- One of two facing fingers on a parallel gripper; they pick up round pieces standing on end.
- Datum: the gripper's vertical centre line, jaws open, at a level 1 mm under the gripper's body. y points outward.
- Jaw post: 10 wide, y 13 to 21, ending 21 mm below the datum. M4 threads in its outer face lie 6 and 16 mm below the datum.
- Two M4 x 20 countersunk screws come from outside through a 4 mm cover plate and need at least 5 mm of thread in the post.
- Each jaw moves 5 mm inward and presses with 42 N.
- Pieces: 26 to 30 mm across. Their tops are 25 mm below the datum; grip at least 20 mm of height, and centre them.
- Make 400 a year.

Two flat faces at 45 degrees form a vee, and two facing vees centre a round piece of any size in the range. Open, the faces touch a 31.9 mm circle; closed, 24.8 mm.

Each face is a claw 12 wide and 3.5 thick. The claws reach 49 mm down and, less the chamfers at their tips, grip about 23 mm of the piece. They stand 27 mm below the finger's block. With 30 N on a face at the tip, the root sees 30 x 27 / 24.5 = 33 MPa, well within 6061. Chamfers of 1.2 mm at the tips lead the piece in.

The block is 36 wide and 22 tall. A 10.1 mm slot fits over the jaw post and stops the finger turning. Behind the post, 10 mm of metal leaves the screws 6 mm of thread.

It is milled from below for outline and claws, then faced off above. The slot is milled from the inner side, with the cutter pointing outward along y: from above it would leave round corners, and the post's square edges would keep the finger from seating. Tumbling takes off the sharp edges before anodising.

The part in OpenSCAD (millimetres):

```openscad
// Finger.

$fn = 96;

CLEARANCE = 4.5; // M4
JAW_T = 10;
POST_Y = [13, 21];
FINGER_W = 36;
FINGER_Y = 35;
FINGER_H = 22;
APRON_T = 4;
FINGER_SLOT = JAW_T + 0.1;
FINGER_BACK = FINGER_Y - APRON_T; // the apron is a plate under the same two screws
CLAW_AT = 12.5;
CLAW_W = 12;
CLAW_T = 3.5;
CLAW_H = 49;
CLAW_TIP = 1.2;
FINGER_SCREWS = [-6, -16]; // z
eps = 0.01;

module block(x, y, z) {
    translate([x[0], y[0], z[0]])
        cube([x[1] - x[0], y[1] - y[0], z[1] - z[0]]);
}

function span(size) = [-size / 2, size / 2];

function both_sides(half) =
    concat(half, [for (i = [len(half) - 1 : -1 : 0]) [-half[i][0], half[i][1]]]);

// A claw stands at 45 degrees and tapers at its tip.
module claw() {
    translate([CLAW_AT, CLAW_AT, 0])
        rotate(-45)
            hull() {
                translate([0, 0, CLAW_TIP - CLAW_H])
                    linear_extrude(CLAW_H - CLAW_TIP)
                        square([CLAW_W, CLAW_T], center = true);
                translate([0, 0, -CLAW_H])
                    linear_extrude(CLAW_H)
                        square([CLAW_W - 2 * CLAW_TIP, CLAW_T - 2 * CLAW_TIP], center = true);
            }
}

module finger_plan() {
    // the outer corner of the claw's gripping face
    x = CLAW_AT + (CLAW_W - CLAW_T) / 2 * sqrt(0.5);
    y = CLAW_AT - (CLAW_W + CLAW_T) / 2 * sqrt(0.5);
    polygon(concat([[0, x + y]], both_sides([
        [x, y],
        [FINGER_W / 2, y + FINGER_W / 2 - x],
        [FINGER_W / 2, FINGER_BACK]
    ])));
}

difference() {
    union() {
        for (side = [0, 1])
            mirror([side, 0, 0])
                claw();
        translate([0, 0, -FINGER_H])
            linear_extrude(FINGER_H)
                union() {
                    finger_plan();
                    translate([-FINGER_W / 2, POST_Y[1]])
                        square([FINGER_W, FINGER_BACK - POST_Y[1]]);
                }
    }
    block(span(FINGER_SLOT), [0, POST_Y[1]], [-FINGER_H - eps, eps]);
    for (z = FINGER_SCREWS)
        translate([0, FINGER_BACK + eps, z])
            rotate([90, 0, 0])
                cylinder(d = CLEARANCE, h = FINGER_BACK - POST_Y[1] + 2 * eps);
}
```
